- Carries one drawer slide at the outer side of a cabinet, from front leg to rear leg. Four per cabinet, left and right: 2,400 a year.
- Legs: facing sides 508 mm apart, each with two 8 mm bores 22 mm deep, 24 mm apart vertically, 11 mm outward from the plane of the legs' inner faces.
- Slide: its plate lies in that plane. Its screw line is level with the middle of the bores. Holes are 26, 58, 90, 122, 250, 282, 314 and 346 mm behind the front leg; left and right slides each use four of them, with 4 × 14 mm screws.
- Room: 26 mm outward from the plane, to the nearest rail.
- Load: half of a 300 N drawer, up to 432 mm ahead of the screws' middle.
- Hidden, damp air.

The open drawer twists more than it weighs: 150 N × 0.432 m = 65 Nm. A bar 22 mm thick and 50 mm high takes that at 65,000 / 9,170 = 7 MPa, low for maple. The height also leaves room for two 8 mm dowels, one above the other, which keep the bar from rolling.

With its middle 11 mm outward, the 22 mm thickness brings the inner face flush with the legs, so the slide needs no packing. On the outer side 4 mm stays free.

One piece serves both hands. All eight pilot holes, 2.8 mm wide, go right through, so either face can take the slide and either set of four is there. The shop then keeps one part and one jig.

It is sawn, bored and painted, with 1 mm eased edges.

CAD program (CadQuery, mm):

```python
"""Slide bearer. Drilled through, so that it serves on either side.

The origin is the middle of the bar; x runs back from the front leg, which is at x = -254.
"""

import cadquery as cq

CASE_D = 608
LEG = 50
REVEAL, EASE = 2, 1
RAIL_T = 22
BEARER_H = 50
DOWEL = 8
DOWEL_HOLE = 22
SHELF_PITCH = 24
SPAN_Y = CASE_D - 2 * LEG
MID_Y = CASE_D / 2
FRONT_T = 18
BOX_L = 400
SLIDE_START = 16
SLIDE_SCREWS = (-160, -96, 64, 128)
SLIDE_HOLES = [s * y for s in (-1, 1) for y in SLIDE_SCREWS]


def bar(length, wide, high, ease=EASE):
    """Planed stock along x, with eased edges."""
    return cq.Workplane("XY").box(length, wide, high).edges("|X").fillet(ease)


def rail(length, wide, high, pitch, dowel=DOWEL, depth=DOWEL_HOLE):
    """A bar with two dowel holes in each end."""
    spots = [(0, -pitch / 2), (0, pitch / 2)]
    part = bar(length, wide, high)
    for end in ("<X", ">X"):
        part = (
            part.faces(end)
            .workplane(centerOption="CenterOfBoundBox")
            .pushPoints(spots)
            .hole(dowel, depth)
        )
    return part


middle = REVEAL + FRONT_T + SLIDE_START + BOX_L / 2 - MID_Y
result = (
    rail(SPAN_Y, RAIL_T, BEARER_H, SHELF_PITCH)
    .copyWorkplane(cq.Workplane("XZ", origin=(middle, -RAIL_T / 2, 0)))
    .pushPoints([(y, 0) for y in SLIDE_HOLES])
    .hole(2.8, RAIL_T)
)
```
